The outside of each knee hinge needs a clean skin; it faces the user and carries no load beyond knocks. We make 6,000 a year.

Datum: hinge axis, y along the arm, w outward from the rim of the tray that you close. The rim is a circle of radius 43 drawn out to two corners of radius 19 centred at x = ±9.5, y = 103. The tray's floor is at w = -5, with 3.2 mm holes at x = ±28, y = 46; 3 mm thread-forming screws come through from inside and reach w = 2.

A bar 40 wide, starting at y = 21 with 15 mm corners, lies with its outer face at w = 2 and stays visible. A washer 24 across turns on the axis, outer face at w = 5. A lever 29 wide presses on that face and reaches 21 from the axis there; it must touch nothing else.

This is a cosmetic shell, so I mould it in ABS for its surface, with a 2 mm skin. It is 5 mm high, level with the washer's outer face, and bevelled at 35 degrees so that clothing slides off the edge.

The lever is wider than the washer and would rub on a flat cover at that height. A dish 2.5 deep and about 28 in radius drops the surface under it, so the lever bears on the washer alone. A hole of 25.2 leaves the washer 0.6 a side.

A channel with 0.5 a side leaves the bar bare, and the cover ends at y = 113. Two posts, 6.6 across, stand on the tray's floor and take the screws from inside, so no screw shows. Their 2.45 holes stop 2.3 below the outer face, just past the screw tips. A shallow step follows the lower rim. It is 0.8 deep, so the skin under it is 1.2, and on the dish's slope it is 1.15; ABS still fills both.

Beside the bar the hollow under the skin runs on nearly to the ends and leaves a 2 mm wall at each, which leans with the end face. If it stopped at y = 92, both ends would be solid and 5 thick up to y = 113, 3 more than the skin, and would sink on the face that shows. Right under the skin the bevel closes the hollow at y = 110. The corner left beyond is about 3 thick, but the mould cools it from four sides.

The part in build123d (millimetres):

```python
"""Face cover. The housing's bevelled outer skin, with a dish for the lever and a channel that leaves the bar bare."""

import math
from build123d import *

HINGE_R = 43
WASHER_D = 24
HOUSING_T = 3
HOUSING_H = 8
HOUSING_TOP = 122
HOUSING_CORNER = (9.5, 19)
FACE_H, FACE_SKIN, FACE_LAND, FACE_BEVEL, DISH_R, DISH_Z = 5, 2, 1, 35, 28, 2.5
FACE_SCREWS = [(-28, 46), (28, 46)]
BAR_B = 40
BAR_START = 21


def sin(degrees):
    return math.sin(math.radians(degrees))


def cos(degrees):
    return math.cos(math.radians(degrees))


def tan(degrees):
    return math.tan(math.radians(degrees))


def polar(r, degrees):
    return r * cos(degrees), r * sin(degrees)


def outline(corners):
    """A closed outline through corners (x, y) or (x, y, radius)."""
    anticlockwise = sum(a[0] * b[1] - a[1] * b[0] for a, b in zip(corners, [*corners[1:], corners[0]])) > 0
    with BuildSketch() as sketch:
        Polygon(*[c[:2] for c in (corners if anticlockwise else corners[::-1])], align=None)
        for x, y, radius in (c for c in corners if len(c) == 3):
            fillet(sketch.vertices().sort_by_distance((x, y, 0))[0], radius)
    return sketch.sketch


def mirrored(half):
    """The corners of a symmetric outline from those of its right half."""
    return [*half, *((-c[0], *c[1:]) for c in reversed(half))]


def oblong(width, height, radius=0, at=(0, 0), turn=0):
    with BuildSketch() as sketch, Locations(at):
        if radius >= min(width, height) / 2:
            SlotOverall(max(width, height), min(width, height), rotation=turn + 90 * (height > width))
        elif radius:
            RectangleRounded(width, height, radius, rotation=turn)
        else:
            Rectangle(width, height, rotation=turn)
    return sketch.sketch


def span(xs, ys, radius=0):
    """A rectangle between two x and two y."""
    return oblong(abs(xs[1] - xs[0]), abs(ys[1] - ys[0]), radius, (sum(xs) / 2, sum(ys) / 2))


def sector(radii, start, end):
    with BuildSketch() as sketch:
        with BuildLine():
            for r in radii:
                ThreePointArc(polar(r, start), polar(r, (start + end) / 2), polar(r, end))
            for angle in (start, end):
                Line(*(polar(r, angle) for r in radii))
        make_face()
    return sketch.sketch


def runs(wheels):
    """The straight runs of a band round wheels (x, y, radius; a positive radius turns left): each run's heading and two ends."""
    found = []
    for (ax, ay, ar), (bx, by, br) in zip(wheels, wheels[1:]):
        heading = math.atan2(by - ay, bx - ax) - math.asin((br - ar) / math.hypot(bx - ax, by - ay))
        right = Vector(math.sin(heading), -math.cos(heading))
        found.append((heading, Vector(ax, ay) + right * ar, Vector(bx, by) + right * br))
    return found


def turn_angle(before, after, radius):
    """How far a band turns on a wheel between two runs, in radians."""
    return math.copysign(math.copysign(1, radius) * (after[0] - before[0]) % math.tau, radius)


def wrap_arc(wheel, before, after):
    x, y, r = wheel
    half = before[0] + turn_angle(before, after, r) / 2
    ThreePointArc(before[2], (x + r * math.sin(half), y - r * math.cos(half)), after[1])


def hull(wheels):
    """The outline round circles (x, y, radius), listed anticlockwise."""
    straight = runs([*wheels, wheels[0]])
    with BuildSketch() as sketch:
        with BuildLine():
            for k, wheel in enumerate(wheels):
                Line(*straight[k][1:])
                if wheel[2]:
                    wrap_arc(wheel, straight[k - 1], straight[k])
        make_face()
    return sketch.sketch


CUT = Mode.SUBTRACT


def prism(sketch, start, end, draft=0, mode=Mode.ADD, on=Plane.XY):
    """Extrudes a sketch from start to end along the normal of a plane; with draft it narrows toward the end."""
    faces, rise = [face if face.normal_at().Z > 0 else -face for face in sketch.faces()], (0, 0, abs(end - start))
    solids = [Solid.extrude_taper(face, rise, draft) if draft else Solid.extrude(face, rise) for face in faces]
    add([on.offset(start) * (solid if end > start else solid.mirror(Plane.XY)) for solid in solids], mode=mode)


def turned(profile, mode=Mode.ADD, at=((0, 0),), on=Plane.XY):
    """Revolves corners (radius, height) about the normal of a plane, at each of the places."""
    solid = Solid.revolve((Plane.XZ * outline(profile)).face(), 360, Axis.Z)
    add([on * Pos(*place) * solid for place in at], mode=mode)


def post(diameter, start, end, draft=0, mode=Mode.ADD, at=((0, 0),), on=Plane.XY):
    """A round boss or hole of that diameter at its start."""
    turned([(0, start), (diameter / 2, start), (diameter / 2 - abs(end - start) * tan(draft), end), (0, end)], mode, at, on)


def teardrop(less=0):
    x, r = HOUSING_CORNER
    return hull([(0, 0, HINGE_R - less), (x, HOUSING_TOP - r, r - less), (-x, HOUSING_TOP - r, r - less)])


def bar_channel(more):
    half = BAR_B / 2 + more
    return outline(mirrored([(half, BAR_START - more, 15 + more), (half, HOUSING_TOP + 20)]))


def dish(more):
    return hull([(0, 0, DISH_R + more), (0, 34, BAR_B / 2 - 1 + more)])


under, stand = FACE_H - FACE_SKIN, HOUSING_T - HOUSING_H
with BuildPart() as cover:
    prism(teardrop(0.15), 0, FACE_LAND, 1)
    prism(teardrop(0.15 + FACE_LAND * tan(1)), FACE_LAND, FACE_H, FACE_BEVEL)
    with BuildPart(mode=Mode.PRIVATE) as room:
        prism(teardrop(2.6), 0, under, FACE_BEVEL)
        prism(bar_channel(2.2), FACE_H, 0, 1, CUT)
        prism(dish(3.4), FACE_H, DISH_Z - FACE_SKIN, 35, CUT)
        prism(span((-50, 50), (HOUSING_TOP - 9 - FACE_SKIN, 130)), FACE_H, 0, 10, CUT)  # leaves a wall at each end beside the bar, which leans with the end
    add(room.part, mode=CUT)
    post(6.6, under, stand, 1, at=FACE_SCREWS)
    post(2.45, stand, under - 0.3, 0.5, CUT, FACE_SCREWS)
    prism(dish(2), FACE_H, DISH_Z, 35, CUT)
    prism(bar_channel(0.5), FACE_H, 0, 1, CUT)
    prism(span((-50, 50), (HOUSING_TOP - 9, 130)), FACE_H, 0, 10, CUT)
    prism(sector((33, 46), 166, 327), FACE_H + 0.1, FACE_H - 0.8, 0, CUT)  # a shallow step round the lower rim
    prism(oblong(0.8, 9, 0, polar(37, 21), 111), FACE_H + 0.1, FACE_H - 0.4, 5, CUT)
    prism(oblong(5, 10, 0.5, (0, -20)), DISH_Z, DISH_Z + 0.5, 5)
    post(WASHER_D + 1.2, 0, FACE_H, -1, CUT)

result = cover.part
```
